The vest of a load-carrying frame closes over the breastbone, and this panel is its left front. Take the body's middle and the lower end of the vest's front as datums. A 180 mm open-end zip runs up the middle and needs a 6 mm gap between the two fronts. Two straps of 50 mm webbing arrive from the ribs, falling 19° toward the back; their ends lie 84 mm out, centred 38 and 140 mm up. A shoulder strap's tail, 44 to 82 mm out, is set by hand behind the panel and pulls upward with about 105 N. The chest is flat near the middle and turns back by 14° from about 26 mm out. Yearly need: 50.

Everything in front of the vest meets here, so the panel has to spread strap pull into the zip. I use 4 mm padded nylon, cut with a sealed edge; it needs no forming tool and follows the 14° turn of the chest by itself.

The height is 185 mm, which takes the 180 mm zip with a little to spare and leaves both strap ends fully on the cloth: cut on the slope, they reach from 12 to 166 mm up. The inner edge stands 3 mm from the middle, half the zip's gap. The outer edge lies 104 mm out, so each side strap laps 20 mm behind the panel for its seam.

Loop pile for the shoulder strap is sewn on behind afterwards. The outer corners have 8 mm radii; those beside the zip have only 2 mm, so that its tape is backed almost to the ends.

The model, in build123d:

```python
"""Left chest panel."""

import math
from collections import namedtuple
from functools import cache
from build123d import *

CHEST_HEIGHT = 185
CHEST_WIDTH = 104
CHEST_Y = 118
CHEST_PAD = 4
CHEST_TURN = 14
CHEST_FOLD = 26
ZIP_GAP = 3


def sin(degrees):
    return math.sin(math.radians(degrees))


def cos(degrees):
    return math.cos(math.radians(degrees))


Bend = namedtuple("Bend", "parent axis angle radius start way length")
Blank = namedtuple("Blank", "form sketch lift thickness")


class Form:
    """Flats joined by rolled bends. A blank is drawn in the plane of flat 0, with the bends unrolled."""

    def __init__(self, plane):
        self.flats, self.bends = [plane.location], []

    def bend(self, point, normal, radius, parent=-1):
        """Adds the flat through point that faces normal. A negative radius bends outward."""
        parent %= len(self.flats)
        flat, normal = Plane(self.flats[parent]), Vector(normal).normalized()
        along, angle = flat.z_dir.cross(normal).normalized(), flat.z_dir.get_angle(normal)
        way = along.cross(flat.z_dir) * math.copysign(1, radius)
        centre = flat.origin - flat.z_dir * radius
        centre += way * ((normal.dot(Vector(point) - centre) - radius) / normal.dot(way))
        bend = Bend(parent, Axis(centre, along), angle, radius, flat.to_local_coords(centre + flat.z_dir * radius),
                    flat.to_local_coords(flat.origin + way), abs(radius) * math.radians(angle))
        self.bends.append(bend)
        self.flats.append(self.rolled(bend, bend.length))
        return self

    @classmethod
    def along(cls, points, radii):
        """Upright flats from point to point of a plan, facing to the right of the way."""
        points = [Vector(p) for p in points]
        ways = [(b - a).normalized() for a, b in zip(points, points[1:])]
        form = cls(Plane(points[0], ways[0], ways[0].cross(Vector(0, 0, 1))))
        for corner, before, after, radius in zip(points[1:], ways, ways[1:], radii):
            form.bend(corner, after.cross(Vector(0, 0, 1)), math.copysign(radius, before.cross(after).Z))
        return form

    def rolled(self, bend, run):
        """Where the blank lies, run mm into a bend."""
        turn = Location((0, 0, 0), bend.axis.direction, bend.angle * run / bend.length)
        return Pos(bend.axis.position) * turn * Pos(-bend.axis.position) * self.flats[bend.parent] * Pos(bend.way * -run)

    def spot(self, flat, point):
        """The place in the blank of a point on one of the flats."""
        local = Plane(self.flats[flat]).to_local_coords(Vector(point))
        return Vector(local.X, local.Y)

    def level(self, height, before, after):
        """The line in the blank that comes to lie at one height, from some mm before the first bend to some mm after the last."""
        first, last = self.bends[0], self.bends[-1]
        stations = [(bend, bend.length * part) for bend in self.bends for part in (0, 0.5, 1)]
        points = []
        for bend, run in [(first, -before), *stations, (last, last.length + after)]:
            place, point = self.rolled(bend, min(max(run, 0), bend.length)), bend.start + bend.way * run
            across = bend.way.cross(Vector(0, 0, 1))
            here, beside = ((place * Pos(p)).position.Z for p in (point, point + across))
            points.append(point + across * ((height - here) / (beside - here)))
        return points

    def zones(self, sketch):
        """The blank's faces on each flat, and in each bend."""
        def cut(faces, bend, run, keep):
            parts = [face.split(Plane(bend.start + bend.way * run, z_dir=bend.way), keep) for face in faces]
            return [face for part in parts if part for face in (part if isinstance(part, list) else [part])]

        flats, rolls = [sketch.faces()], []
        for bend in self.bends:
            past = cut(flats[bend.parent], bend, 0, Keep.TOP)
            flats[bend.parent] = cut(flats[bend.parent], bend, 0, Keep.BOTTOM)
            flats.append(cut(past, bend, bend.length, Keep.TOP))
            rolls.append(cut(past, bend, bend.length, Keep.BOTTOM))
        return flats, rolls

    def wrapped(self, edge, bend, lift):
        """An edge of the blank as it lies in a bend."""
        points = [edge @ (k / 16) + Vector(0, 0, lift) for k in range(17)]
        return Edge.make_spline([(self.rolled(bend, (p - bend.start).dot(bend.way)) * Pos(p)).position for p in points], parameters=list(range(17)))

    def drum(self, bend, lift):
        """The cylinder that a bend lies on."""
        reach = bend.way.cross(Vector(0, 0, 1000))
        line = Edge.make_line(bend.start - reach, bend.start + reach).moved(self.flats[bend.parent] * Pos(0, 0, lift))
        return Face.revolve(line.rotate(bend.axis, -5), bend.angle + 10, bend.axis)


def laid(form, sketch, lift):
    """A sketch as it lies lift mm above its form: its faces, and the edges of its rim, each in the flat and on the form."""
    flats, rolls = form.zones(sketch)
    skin, edges, rim = [], [], sketch.wires()
    for place, faces in zip(form.flats, flats):
        for face in faces:
            skin.append(face.moved(place * Pos(0, 0, lift)))
            edges += [(edge, edge.moved(place * Pos(0, 0, lift))) for edge in face.edges()]
    for bend, faces in zip(form.bends, rolls):
        for face in faces:
            side = [form.wrapped(edge, bend, lift) for edge in face.edges()]
            skin.append(form.drum(bend, lift).split_by_perimeter(Wire(side)).face().fix())
            edges += zip(face.edges(), side)
    return skin, [(flat, edge) for flat, edge in edges if any(wire.distance_to(flat @ 0.5) < 1e-4 for wire in rim)]


def formed(blank, broken=0):
    """The solid of a blank on its form, with its edges square to the sheet; broken is a chamfer on both sides of them."""
    form, low, high = blank.form, blank.lift, blank.lift + blank.thickness
    (under, lower), (over, upper) = laid(form, blank.sketch, low + broken), laid(form, blank.sketch, high - broken)
    skin = under + over
    if broken:
        with BuildSketch(mode=Mode.PRIVATE) as inset:
            offset(blank.sketch, -broken)
        skin = []
        for lift, wall in ((low, lower), (high, upper)):
            faces, rim = laid(form, inset.sketch, lift)
            skin += faces
            for flat, edge in wall:
                beside = min(rim, key=lambda pair: sum((pair[0] @ end - flat @ end).length for end in (0, 1)))[1]
                skin.append(Face.make_surface_from_curves(edge, beside))
    return Solid(Shell(skin + [Face.make_surface_from_curves(a, b) for (_, a), (_, b) in zip(lower, upper)]))


def outline(corners):
    """A closed outline through corners (x, y, radius)."""
    with BuildSketch() as sketch:
        with BuildLine():
            FilletPolyline([c[:2] for c in corners], radius=[c[2] if len(c) > 2 else 0 for c in corners], close=True)
        make_face()
    return sketch.sketch


def cloth(blank):
    """A piece of cloth or webbing as it is worn."""
    with BuildPart() as piece:
        add(formed(blank))
    return piece.part


CHEST_SIDE = Plane((CHEST_FOLD, -CHEST_Y, 0), (cos(CHEST_TURN), sin(CHEST_TURN), 0), (sin(CHEST_TURN), -cos(CHEST_TURN), 0))


def on_chest(x, z=0):
    return CHEST_SIDE.from_local_coords(((x - CHEST_FOLD) / cos(CHEST_TURN), z))


def chest_panel_blank():
    form = Form.along([(ZIP_GAP, -CHEST_Y), CHEST_SIDE.origin, on_chest(CHEST_WIDTH)], [CHEST_Y])
    width = form.spot(1, on_chest(CHEST_WIDTH)).X
    return Blank(form, outline([(0, 0, 2), (width, 0, 8), (width, CHEST_HEIGHT, 8), (0, CHEST_HEIGHT, 2)]), 0, CHEST_PAD)


@cache
def make_left_chest_panel():
    return cloth(chest_panel_blank())


result = make_left_chest_panel()
```
